- Closes the filler of a drone's 10 L spray tank, opened by gloved hand at every refill.
- Datum: the end face of the tank's neck, which stands 40 mm above the tank. Behind the neck, a hollow bridge 30 mm wide rises to 24.4 mm below the end face, and the cap must clear it.
- Neck: bore 88 mm, body 103 mm, with two turns of right-hand thread, 108 mm over the ridge and 5 mm pitch. The turns begin 5 mm below the end face. Necks may come out 1 per cent large.
- Seal: a sponge ring 3 mm thick with an 88 mm bore, to be squeezed by 0.9 mm.
- A bought breather valve snaps into a 12 mm hole in a wall 2.5 mm thick. Its catch, 12.8 mm across, must clear the neck.
- Pressure: 0.03 bar. Pesticide, sun, 0 to 40 °C.
- 1,000 a year.

Polypropylene stands up to spray chemicals and moulds cheaply. The plain grade turns brittle in the sun, so a UV-stabilised one must be ordered. The cap is injection moulded plain inside and its thread is cut on the lathe. For 1,000 a year that avoids an unscrewing mould.

The neck's spread sets the thread. The groove is 109.2 mm across, so a neck 1 per cent large, 109.1 mm over the ridge, still enters. The cap's bore is 104.2 mm, which leaves 1.9 mm of overlap a side on a neck of the right size.

The cap is 114 mm across and 26 mm high, enough to cover both turns, and its rim stops 3 mm above the bridge. Its top is 2.5 mm thick, as the breather needs. The breather's hole is 33 mm off centre, so its catch reaches 39.4 mm and clears the neck's 44 mm radius.

Twenty-four flutes, only 0.7 mm deep, give gloves a grip and leave about 1.5 mm of wall at the thread's relief.

The model, in build123d:

```python
"""Filler cap. Its top lies at z = 0 and, when it is closed, the neck's end face at z = -4.6."""

import math
from collections import namedtuple
from build123d import *

CORE_DRAFT = 0.6
Cap = namedtuple("Cap", "d height thread play flutes flute_d")  # thread: over the neck's ridge; play: a side, for a neck that is moulded 1 per cent large
FILLER_LID = Cap(114, 26, 108, 0.6, 24, 30)
CAP_TOP_T = 2.5
FLUTE_DEPTH = 0.7
NECK_PITCH, NECK_RIDGE, NECK_CREST, NECK_FLANK, NECK_TURNS, NECK_LEAD_IN = 5, 2.5, 1, 20, 2, 10  # the neck's thread, which the cap overlaps by 1.9 mm a side
CAP_GROOVE, CAP_RELIEF, CAP_RELIEF_Z = 1.2, 4, -9  # the cap's thread is turned after moulding and ends in a relief
VENT_Y, VENT_D = -33, 12


def slope(degrees):
    return math.tan(math.radians(degrees))


DOWN, UP = (0, 0, -1), (0, 0, 1)


def turned(*profile, axis=Axis.Z):
    """A solid of revolution from (radius, z) corners, or from (x, radius) corners about X."""
    with BuildPart() as part:
        with BuildSketch(Plane.XZ) as section:
            Polygon(*profile, align=None)
        revolve(section.sketch, axis=axis)
    return part.part


def rod(start, along, d, length):
    return Solid.make_cylinder(d / 2, length, Plane(origin=start, z_dir=along))


def helix(root, crest, width, flank, pitch, turns, draft=0):
    """The turns of a right-hand thread about Z, rising from +x at z = 0: a trapezoid that is so wide at its crest, and reaches a little behind its root."""
    back = root + math.copysign(0.5, root - crest)
    half = width / 2 + abs(crest - back) * slope(flank)
    with BuildPart() as turn:
        with BuildSketch(Plane.XZ):
            Polygon((back, -half), (crest + width * slope(draft), -width / 2), (crest, width / 2), (back, half), align=None)
        sweep(path=Helix(pitch, pitch, crest), is_frenet=True)
    return [Pos(0, 0, k * pitch) * turn.part for k in range(turns)]


def neck_start(lift=0):
    """Where a neck's thread begins, in its cap's frame."""
    return Pos(0, 0, lift - NECK_LEAD_IN - NECK_TURNS * NECK_PITCH)


def cap_radii(cap):
    """Of its thread: the bore, and the groove's bottom."""
    return cap.thread / 2 - NECK_RIDGE + cap.play, cap.thread / 2 + cap.play


def cap_start(cap):
    """The groove lies with its lower flank close under the neck's ridge."""
    return neck_start((CAP_GROOVE - NECK_CREST) / 2 + cap.play * slope(NECK_FLANK) - 0.08)


def cap_room(cap):
    r, draft = cap_radii(cap)[0], slope(CORE_DRAFT) * (cap.height - CAP_TOP_T - 1) / 2
    return turned((0, -CAP_TOP_T), (r - draft, -CAP_TOP_T), (r + draft, 1 - cap.height), (r + draft + 0.8, -cap.height), (0, -cap.height))


def cap_moulding(cap, hole_y, hole_d):
    """A fluted cap with its top at z = 0."""
    r, lean = cap.d / 2, cap.height * slope(CORE_DRAFT)
    with BuildPart() as part:
        add(turned((0, 0), (r - lean, 0), (r, -cap.height), (0, -cap.height)))
        fillet(part.edges().filter_by(GeomType.CIRCLE).sort_by(Axis.Z)[-1], 2)
        with PolarLocations(r + cap.flute_d / 2 - FLUTE_DEPTH, cap.flutes):
            add(turned((0, 1), (cap.flute_d / 2 + lean, 1), (cap.flute_d / 2, 5 - cap.height), (cap.flute_d / 2 - 2, 3 - cap.height), (0, 3 - cap.height)), mode=Mode.SUBTRACT)
        add(cap_room(cap), mode=Mode.SUBTRACT)
        add(rod((0, hole_y, 0), DOWN, hole_d, CAP_TOP_T), mode=Mode.SUBTRACT)
    return part.part


def filler_cap_moulding():
    with BuildPart() as part:
        add(cap_moulding(FILLER_LID, VENT_Y, VENT_D))
        add(turned((0, 0), (4, 0), (3, -0.5), (0, -0.5)), mode=Mode.SUBTRACT)
    return part.part


cap = FILLER_LID
moulding = filler_cap_moulding()

bore, root = cap_radii(cap)
with BuildPart() as part:
    add(moulding)
    add(rod((0, 0, CAP_RELIEF_Z - CAP_RELIEF / 2), UP, 2 * root + 0.1, CAP_RELIEF), mode=Mode.SUBTRACT)
    for turn in helix(bore, root, CAP_GROOVE, NECK_FLANK, NECK_PITCH, NECK_TURNS + 2):
        add(cap_start(cap) * Pos(0, 0, -2 * NECK_PITCH) * turn, mode=Mode.SUBTRACT)

result = part.part
```
